- Job: a pair of ears hangs a 2.2 t drilling machine on an excavator's arm.
- Datum: the face of the mount's upright back wall, at a height 15 mm above that wall's lower edge. The wall is 665 mm high.
- Two pins of 65 mm pass through, 110 mm out from the wall, at heights 115 and 525.
- Between the two ears, 220 mm must stay clear for the arm.
- A boss of 130 mm diameter, 25 mm thick, sits on the outer face round each pin.
- A 12 mm gusset meets the outer face at heights 0 to 12 and 623 to 635. It runs 130 mm out from the wall.
- Load: up to 90 kN on each ear at each pin, in the ear's plane. It comes from the weight and from 20 kN of drill thrust acting 1.1 m to the side.
- Outdoors, shaken by the drill. 80 a year.

The load lies in the ear's plane, so a flat plate suits it: 20 mm S355, cut by laser and welded to the wall. The pin holes are bored in line after welding, because weld shrinkage would otherwise put the two ears out of line. Holes cut at 65 mm would leave nothing to bore, so the laser cuts them at 60 mm, which leaves 2.5 mm all round. The bosses are welded on before boring, so their designer is asked to cut their holes at 60 mm too, instead of 65 mm. Three 6.6 mm holes take the screws that hold the plate down for boring.

The plate reaches 185 mm from the wall, which leaves at least 10 mm round each boss for its weld. Beyond a bored hole there are 42.5 mm of plate. Tearing out gives 90,000 / (2 × 42.5 × 20) = 53 MPa in the ear alone. With the boss, the pin bears on 45 mm: 90,000 / (65 × 45) = 31 MPa.

The outer corners have a 50 mm radius, so the end edges run straight for 135 mm and support the whole gusset. Between the pins the plate narrows to about 132 mm, which saves weight.

CAD program (CadQuery, mm):

```python
"""Carrier ear, drawn lying flat: x runs out from the wall, y is the height, and z runs through the plate."""

import cadquery as cq

CLEAR = {3: 3.2, 4: 4.5, 6: 6.6, 8: 9, 10: 11, 12: 13.5, 16: 17.5, 22: 22.5, 30: 30.5, 36: 36.5}  # screw: clearance hole
EDGE_BREAK = 0.3  # of cut edges that a hand or a hose meets; a smaller hole is filled by its screw, pin or tube
MOUNT_Z = (405, 1070)
EAR_T = 20
CARRIER_PIN_D, CARRIER_PIN_Y, CARRIER_PIN_Z = 65, 110, (535, 945)
EAR_Z = (MOUNT_Z[0] + 15, MOUNT_Z[1] - 15)
EAR_CLAMP_HOLES = [(40, y) for y in (30, 315, 605)]  # they hold the plate down while it is bored


def outline(*points):
    """A plate through corners (x, y) or (x, y, radius)."""
    plate = cq.Workplane("XY").polyline([p[:2] for p in points]).close().extrude(EAR_T)
    for p in points:
        if len(p) > 2:
            corner = cq.selectors.NearestToPointSelector((p[0], p[1], EAR_T / 2))
            plate = plate.edges(corner).fillet(p[2])
    return plate


def holes(plate, d, points):
    return plate.copyWorkplane(cq.Workplane("XY")).pushPoints(points).circle(d / 2).cutBlind(EAR_T)


def make_carrier_ear(stock=0):
    """It is welded on with stock in its pin holes, which are then bored in line."""
    low, high = (z - EAR_Z[0] for z in CARRIER_PIN_Z)
    top, reach = EAR_Z[1] - EAR_Z[0], CARRIER_PIN_Y + 75
    part = outline((0, 0), (reach, 0, 50), (reach, low + 70, 60), (110, (low + high) / 2, 150), (reach, high - 70, 60), (reach, top, 50), (0, top))
    part = holes(part, CARRIER_PIN_D - 2 * stock, [(CARRIER_PIN_Y, low), (CARRIER_PIN_Y, high)])
    part = part.faces("<Z or >Z").edges().chamfer(EDGE_BREAK)
    return holes(part, CLEAR[6], EAR_CLAMP_HOLES)


result = make_carrier_ear(stock=2.5)  # as the laser cuts it
```
